- Closes the rear of a servo motor over its encoder and carries the signal receptacle.
- Datum: shaft axis and the rear bracket's face, h = 0; y points to the receptacle.
- Bracket: spigot 76.4 mm across, 3 high. M4 threads at (46, -28), (28, 46), (-46, 28) and (-24, -46), the last out of line on purpose.
- A 1.5 mm O-ring lies in the bracket's face. Its line turns at (±19, 63), (±19, 40), (±42, 20), (±42, -20) and (±12, -50).
- Encoder: 48 mm across, 33 high; its wires arch to h = 38.
- Receptacle: flange 38.1 mm square, seat 64.8 mm from the axis, middle at h = 25. Rear barrel 28.6 mm. Four M3 screws 29.4 mm apart enter 4 mm.
- Room: 47 mm high, which keeps the motor to its 271 mm length; 80 mm from the axis.
- Coolant spray, IP67. The encoder runs near its heat limit.
- 10,000 a year.

The shape is a drum over the encoder with a block at one side for the receptacle. At 10,000 a year a pressure die pays, so it is A380 with 3 mm walls and 1.4° of draft in the drum. One slide forms the receptacle's opening. Only the foot and the receptacle's seat are faced.

The inside is 42 mm high, which clears the wires. The drum's mouth goes over the spigot with 0.2 to 0.3 mm of play. The 6 mm foot and the block's walls cover the whole O-ring line, and the four screws stay outside it. With one screw out of line, the cap fits one way only.

The M3 holes must not leak. With their drill points they are 6.1 mm deep, so the wall thickens to 6.9 mm there and stays 3.5 mm between them.

Parallel ribs wrap over the back, 47 mm high in all, and add surface to shed the encoder's heat.

The model, in CadQuery:

```python
"""Encoder cap."""

import math
import cadquery as cq

STOCK = 0.5
GASKET_GAP = 0.8
TAP_DRILL = {3: 2.5, 4: 3.3, 5: 4.2, 10: 8.5, 12: 10.2}
CLEARANCE = {3: 3.4, 4: 4.5, 5: 5.5}
PITCH = {3: 0.5, 4: 0.7, 5: 0.8, 10: 1.5, 12: 1.75}
DRILL_POINT = 140
FRAME_FRONT, FRAME_L = -20, 117
FRAME_REAR = FRAME_FRONT - FRAME_L
CAP_PAD_T = 8
CAP_SEAT = FRAME_REAR - CAP_PAD_T
CAP_H = 47
CAP_BACK = CAP_H - 2
CAP_R, CAP_WALL, CAP_EDGE, CAP_FILLET, CAP_DRAFT = 41.5, 3, 3, 0.8, 1.4
CAP_FLANGE, CAP_FLANGE_T, CAP_EAR, CAP_SHORT_SIDE, CAP_EAR_DEPTH = 52, 6, 34, 24, 10
CAP_SCREW = (46, -28)
CAP_KEYING = 4  # one screw stands so far out of line, and the cap goes on one way only
TALL_RIBS, TALL_RIB_PITCH, TALL_RIB_REACH, CAP_RIB_T = 5, 9, 47, 2.8
SHORT_RIB_FIRST, SHORT_RIB_STEP, SHORT_RIB_REACH, SHORT_RIB_H = 34, 10, 45, 0.3
BLOCK_W, LOW_BLOCK_W, LOW_BLOCK_H = 41, 26, CAP_BACK - 3
BLOCK_TOP_T, BLOCK_BOSS_T, BLOCK_BOSS_X = 3.5, 6.9, 12.3  # bosses keep the receptacle's screw holes blind
CHEEK_W, CHEEK_H = 47, 11
SIGNAL_HOLES = 29.4
SIGNAL_BARREL = 28.6
SIGNAL_REACH = 88
SIGNAL_Z = -170
SHELL_FLANGE_T = 3.2
SHELL_H = 22.4
SHELL_SCREW_L = 8
SIGNAL_SEAT = SIGNAL_REACH - SHELL_H - GASKET_GAP
SIGNAL_HEIGHT = CAP_SEAT - SIGNAL_Z


def polar(r, angle):
    return r * math.cos(math.radians(angle)), r * math.sin(math.radians(angle))


def windmill(points):
    """The points of one side, repeated on all four."""
    return [(x * c - y * s, x * s + y * c) for c, s in ((1, 0), (0, 1), (-1, 0), (0, -1)) for x, y in points]


def turned(points):
    """A solid turned about Z from half its section: (radius, z)."""
    return cq.Workplane("XZ").polyline(points).close().revolve(360, (0, 0, 0), (0, 1, 0))


def drilled(d, depth, thread=0, thread_depth=0):
    """A blind hole from z = 0 downward, with the drill's point and its thread at the major diameter."""
    point = d / 2 / math.tan(math.radians(DRILL_POINT / 2))
    mouth = [(thread / 2, 0), (thread / 2, -thread_depth), (d / 2, -thread_depth)] if thread else [(d / 2, 0)]
    return turned([(0, 0), *mouth, (d / 2, -depth), (0, -depth - point)])


def hole_depths(thread, engaged):
    """Depths of thread and drill for a screw that goes in so far."""
    return round(engaged + 1.6 * PITCH[thread], 1), round(engaged + 3.2 * PITCH[thread], 1)


def tapped(thread, engaged):
    thread_depth, depth = hole_depths(thread, engaged)
    return drilled(TAP_DRILL[thread], depth, thread, thread_depth)


def drafted(width, length, corner, height, draft, edge=0):
    """A block that stands on z = 0 and narrows upward."""
    profile = cq.Sketch().rect(width, length)
    if corner:
        profile = profile.vertices().fillet(corner).reset()
    block = cq.Workplane("XY").placeSketch(profile).extrude(height, taper=draft)
    if edge:
        block = block.faces(">Z").edges().fillet(edge)
    return block


def inside_corners(part):
    """The sharp hollow edges of a casting."""
    solid = part.solids().val()
    corners = []
    for edge in solid.Edges():
        sides = edge.ancestors(solid, "Face").Faces()
        if len(sides) != 2:
            continue
        middle = edge.positionAt(0.5)
        a, b = [face.normalAt(middle) for face in sides]
        # beside a hollow edge, a step across both faces ends in the material
        if a.cross(b).Length > 0.4 and solid.isInside(middle + (a - b) * 0.01):
            corners.append(edge)
    return corners


def cap_foot():
    corners = windmill([(CAP_FLANGE - CAP_EAR_DEPTH, -CAP_EAR), (CAP_FLANGE, -CAP_EAR), (CAP_FLANGE, CAP_SHORT_SIDE)])
    return cq.Sketch().polygon([*corners, corners[0]]).vertices().fillet(3).reset()


LOW_BLOCK_ROOM = CAP_FLANGE - CAP_WALL - 0.7
CAP_SCREWS = [*windmill([CAP_SCREW])[:3], (CAP_SCREW[1] + CAP_KEYING, -CAP_SCREW[0])]


def cap_rib(length, height, corner):
    """A thin drafted rib with a round back."""
    rib = drafted(length, CAP_RIB_T, 0, height, 0.75).faces(">Z").edges("|Y").fillet(corner)
    return rib.edges().filter(lambda e: e.Center().z > 0.01 and abs(e.Center().y) > 0.1).fillet(0.6)


def cap_room():
    """The hollow under the drum and both blocks."""
    r, depth = CAP_R - CAP_WALL, CAP_BACK - CAP_WALL
    lean = depth * math.tan(math.radians(CAP_DRAFT))
    top, boss, low = SIGNAL_SEAT - BLOCK_TOP_T, SIGNAL_SEAT - BLOCK_BOSS_T, LOW_BLOCK_ROOM
    return (
        turned([(0, -STOCK), (r, -STOCK), (r - lean, depth), (0, depth)])
        .faces(">Z").edges().fillet(1.5)
        .union(drafted(2 * BLOCK_BOSS_X, top, 2, depth + STOCK, CAP_DRAFT / 2, 1).translate((0, top / 2, -STOCK)))
        .union(
            drafted(BLOCK_W - 2 * CAP_WALL - 0.2, boss, 2, depth + STOCK, CAP_DRAFT / 2, 1)
            .translate((0, boss / 2, -STOCK))
        )
        .union(
            drafted(LOW_BLOCK_W - 2 * CAP_WALL, low, 2.5, LOW_BLOCK_H - CAP_WALL + STOCK, CAP_DRAFT, 1)
            .translate((0, -low / 2, -STOCK))
        )
    )


SIGNAL_SCREWS = [(x * SIGNAL_HOLES / 2, y * SIGNAL_HOLES / 2) for x, y in ((1, 1), (-1, 1), (-1, -1), (1, -1))]
SHELL_ENGAGED = SHELL_SCREW_L - SHELL_FLANGE_T - GASKET_GAP
SIGNAL_FACE = cq.Plane(origin=(0, SIGNAL_SEAT, SIGNAL_HEIGHT), xDir=(1, 0, 0), normal=(0, 1, 0))


def cap_side_core():
    """The tapered opening for the receptacle, which a slide forms."""
    core = cq.Solid.makeCone(
        SIGNAL_BARREL / 2 + 0.3,
        SIGNAL_BARREL / 2 + 1,
        BLOCK_BOSS_T + 3.5,
        cq.Vector(0, SIGNAL_SEAT - BLOCK_BOSS_T - 1.5, SIGNAL_HEIGHT),
        cq.Vector(0, 1, 0),
    )
    return cq.Workplane(obj=core)


def cap_casting():
    lean = CAP_BACK * math.tan(math.radians(CAP_DRAFT))
    reach = SIGNAL_SEAT + STOCK + 0.5
    short_ribs = [SHORT_RIB_FIRST + SHORT_RIB_STEP * k for k in range(3)] + [-SHORT_RIB_FIRST - SHORT_RIB_STEP * k for k in range(4)]
    short_places = [
        cq.Location((*polar(SHORT_RIB_REACH - 5, a), 0), (0, 0, 1), a)
        for angle in short_ribs
        for a in (angle, 180 - angle)
    ]
    tall_rib = cap_rib(2 * TALL_RIB_REACH, CAP_H, 3).val()
    short_rib = cap_rib(10, CAP_BACK + SHORT_RIB_H, 2).val()

    casting = (
        turned([(0, 0), (CAP_R, 0), (CAP_R - lean, CAP_BACK), (0, CAP_BACK)])
        .faces(">Z").edges().fillet(CAP_EDGE)
        .union(
            cq.Workplane("XY")
            .rarray(1, TALL_RIB_PITCH, 1, TALL_RIBS)
            .eachpoint(lambda loc: tall_rib.moved(loc))
        )
        .union(cq.Workplane("XY").pushPoints(short_places).eachpoint(lambda loc: short_rib.moved(loc)))
    )
    casting = casting.newObject(inside_corners(casting)).fillet(CAP_FILLET)

    foot = cq.Workplane("XY").placeSketch(cap_foot()).extrude(CAP_FLANGE_T + STOCK, taper=2)
    return (
        casting
        .union(foot.translate((0, 0, -STOCK)))
        .union(drafted(BLOCK_W, reach, 2, CAP_BACK + STOCK, 0.8, 0.8).translate((0, reach / 2, -STOCK)))
        .union(drafted(CHEEK_W, 21, 3, CHEEK_H, 2, 1.5).translate((0, CAP_FLANGE - 11, 0)))
        .union(
            drafted(LOW_BLOCK_W, CAP_FLANGE - 0.5, 3, LOW_BLOCK_H, 0.8, 1.5)
            .translate((0, 0.25 - CAP_FLANGE / 2, 0))
        )
        .cut(cap_room())
        .cut(cap_side_core())
    )


signal_hole = tapped(3, SHELL_ENGAGED).val()

cap = (
    cap_casting()
    .cut(cq.Workplane("XY").rect(200, 200).extrude(-2 * STOCK))
    .cut(cq.Workplane(SIGNAL_FACE).rect(100, 100).extrude(5))
    .cut(
        cq.Workplane(SIGNAL_FACE)
        .pushPoints(SIGNAL_SCREWS)
        .eachpoint(lambda loc: signal_hole.moved(loc), useLocalCoordinates=True)
    )
    .cut(cq.Workplane("XY").pushPoints(CAP_SCREWS).circle(CLEARANCE[4] / 2).extrude(CAP_FLANGE_T))
)

result = cap
```
